Slurry reaches a coating die through a plastic hose. Design the connector between the two.

- Die: a G1/8 port, threaded 9 mm deep from a flat face.
- Hose: PTFE, 6 mm outside and 4 mm inside. It must come off by hand spanner, because die and hose are washed after every run.
- A 10 mm round bar crosses the port's axis, its centre 64 mm out from the face. The hose has to bend over it, so keep the connector short.
- Pressure: 6 bar at most.
- Medium: abrasive slurry in NMP. Nothing may narrow the flow below the hose's own bore.
- 60 a year.

At 6 bar the hose is pushed out with only 0.6 x 28.3 = 17 N, so cleaning and room matter more than strength. I choose a compression fitting in stainless 316, turned from hexagon bar, which stands NMP and repeated washing. It is a catalogue size.

The G1/8 stud is 7 mm long and so can't bottom in the 9 mm thread. A 5 mm hexagon, 14 mm across flats, clamps a flat PTFE ring, 10 x 13.5 x 1 mm, against the die's face. A parallel G thread doesn't seal, and bare steel on steel doesn't either, so without this ring the port would leak slurry. PTFE stands NMP, and 6 mm of the stud still engage. The clamping nut has the same 14 mm hexagon, so a pair of equal spanners does both.

The bore is 4 mm right through, the same as the hose. The hose enters a 6 mm socket 11 mm deep and butts on its shoulder, so the bore runs on without a step. The fitting is 17 mm long outside the port and with its ring stands 18 mm out from the face, which leaves 41 mm to the near side of the bar for the hose to rise.

The model, in CadQuery:

```python
"""Hose fitting."""

from math import cos, radians
import cadquery as cq

G18 = 9.73
HOSE_D = 6
HOSE_BORE = 4


def hexagon(flats, start, end):
    return (
        cq.Workplane("XY")
        .workplane(offset=start)
        .polygon(6, flats / cos(radians(30)))
        .extrude(end - start)
    )


# PTFE sealing ring under the hexagon; its underside lies on the die's face
seal = cq.Workplane("XY", origin=(0, 0, -1)).circle(13.5 / 2).circle(10 / 2).extrude(1)

fitting = (
    cq.Workplane("XY", origin=(0, 0, -7))
    .circle(G18 / 2)
    .extrude(15)
    .union(hexagon(14, 0, 5))
    .union(hexagon(14, 8, 17))
    .union(seal)
    .cut(cq.Workplane("XY", origin=(0, 0, -7)).circle(HOSE_BORE / 2).extrude(24))
    .cut(cq.Workplane("XY", origin=(0, 0, 6)).circle(HOSE_D / 2).extrude(11))
)

result = fitting
```
